Inside each tail fin of an underwater vehicle an 8 mm shaft turns by ±25° to tilt a thruster. Design the tube that carries the shaft's bearings and also stiffens the fin. Two a year.

Measure outward from the vehicle's centre line. A lever on the shaft ends at 62 mm, and the thruster's bracket begins at 419 mm. Between them go two flanged acetal bushes, one pressed into each end of your tube. They are 11.09 mm outside and 12 mm long, with a flange 2 mm thick and 13.5 mm across. Leave 0.2 mm of play at each end. The fin is printed plastic, only 20 mm thick at the outer end, and will be bonded to the tube. It leaves the hull at 94 mm. The thruster pushes with 25 N at 428 mm, square to the shaft. The space is flooded with sea water.

Play and flanges leave 352.6 mm between the bushes' seats, and that is the tube's length. I take stainless 316 tube of 14 mm outside and 2 mm wall, machine the ends on a lathe and passivate it. In the 20 mm fin this leaves 3 mm of plastic above and below.

If the fin carried nothing, 25 N at 334 mm from the hull gives 8.4 N m. The section modulus is 199 mm³, so the stress is 42 MPa.

The 10 mm bore clears the shaft by 1 mm all round, so only the bushes touch it. Each end is bored to 11 mm for 14 mm, which gives the bush 0.09 mm of interference and 2 mm of spare depth. A small lead at the mouth starts the bush straight, and a 0.5 mm chamfer outside lets the tube enter the fin without scraping off the adhesive.

The model, in build123d:

```python
"""Spar tube, along Z from its inner end, which lies 64.2 mm out from the vehicle's centre line."""

from build123d import *

THRUSTER_Y = 428
STRUT_W = 18
SHAFT_FROM = 54
LEVER_T = 8
BUSH_D = 11
BUSH_L = 12
BUSH_FLANGE = 2
END_PLAY = 0.2
TUBE_D, TUBE_WALL = 14, 2
TUBE_FROM = SHAFT_FROM + LEVER_T + END_PLAY + BUSH_FLANGE
TUBE_L = THRUSTER_Y - STRUT_W / 2 - END_PLAY - BUSH_FLANGE - TUBE_FROM


def spun(profile, axis=Axis.Z, mode=Mode.ADD):
    """Revolves a profile of (radius, length along the axis) about X or Z."""
    corners = [(r, 0, s) if axis == Axis.Z else (s, r, 0) for r, s in profile]
    revolve(Face(Wire.make_polygon(corners)), axis, mode=mode)


BUSH_SEAT = [(BUSH_D / 2 + 0.3, 0), (BUSH_D / 2, 0.5), (BUSH_D / 2, BUSH_L + 2), (TUBE_D / 2 - TUBE_WALL, BUSH_L + 2.5)]

with BuildPart() as tube:
    end = [*BUSH_SEAT[::-1], (TUBE_D / 2 - 0.5, 0), (TUBE_D / 2, 0.5)]
    spun(end + [(x, TUBE_L - z) for x, z in end[::-1]])

result = tube.part
```
